One step of a motor starting resistor, cooled by rising air. Datum: its horizontal axis, at mid-length.

- Resistance 0.24 ohm within 10%; 55 A continuously, at most 375 K above the room; 150 A for 5 s.
- A steel bar 40 mm wide and 25 mm high runs along the axis; keep at least 7.5 mm from it. Insulating supports on the bar, at front and rear, will be shaped to suit.
- The next steps lie 94 mm above and below; leave at least 12 mm of air between them.
- Both ends are welded to flat upright lugs that face each other, 220.2 mm apart. Each lug is 14 mm wide, centred 63 mm behind the axis, and reaches from 12.5 mm below the axis to 9.5 mm above.
- The turns must fit between the lugs and not sag on to each other.
- Quantity: 10,000 a year.

I need 726 W off a bare winding that fits between an inside radius of about 31 mm and an outside of 41. FeCrAl ribbon of 7.94 x 3 mm, wound on edge, fills that space: mean radius 36 mm, 80 mm outside. On edge, each turn is stiff in its own plane, where its weight acts, and a pitch of 13 mm leaves 10 mm of air between turns.

The helix has 16.7 turns. With its tails that makes 3.9 m of ribbon, and 1.4e-6 × 3.9 / 23e-6 = 0.24 ohm. The surface is 786 cm², so it sheds 0.92 W/cm²; the temperature rise has to be tested.

Each end leaves the circle 55° early and runs straight for 58 mm, crossing the lug's centre 63 mm behind the axis. The ribbon's flat side then lies against the lug with 0.1 mm to spare, for a lap weld well away from the supports. After winding, the coil is stress relieved in air.

CAD program (FreeCAD, mm):

```python
"""Coil, standing on end: its axis is z, with mid-length at z = 108.5, and its rear lies 55 degrees from +x towards -y."""

import math

import FreeCAD as App
import Part
from FreeCAD import Vector

TURNS, PITCH, COIL_R = 17, 13, 36
RIBBON_W, RIBBON_T, RIBBON_EDGE = 7.938, 3, 1  # 5/16 inch FeCrAl, 23 mm2, 0.24 ohm a coil
TAIL_ANGLE, TAIL_L = 55, 58  # each end leaves the last turn so much early and runs straight, to be welded clear of the supports
COIL_ANGLE = 360 * TURNS - 2 * TAIL_ANGLE
COIL_L = PITCH * COIL_ANGLE / 360

path = Part.makeHelix(PITCH, COIL_L, COIL_R)

# ribbon section, square to the start of the helix with its width along the radius
core_w, core_t = RIBBON_W - 2 * RIBBON_EDGE, RIBBON_T - 2 * RIBBON_EDGE
core = Part.makePlane(core_w, core_t, Vector(-core_w / 2, -core_t / 2, 0))
section = core.makeOffset2D(RIBBON_EDGE).Faces[0].OuterWire
slope = math.degrees(math.atan2(PITCH, 2 * math.pi * COIL_R))
start = App.Placement(Vector(COIL_R, 0, 0), App.Rotation(Vector(1, 0, 0), slope - 90))
section = section.transformed(start.toMatrix())

coil = path.makePipeShell([section], True, True)

tails = []
for end in [f for f in coil.Faces if isinstance(f.Surface, Part.Plane)]:
    way = end.normalAt(0, 0)
    tails.append(end.extrude(Vector(way.x, way.y, 0).normalize() * TAIL_L))

result = coil.fuse(tails)
Part.show(result)
```
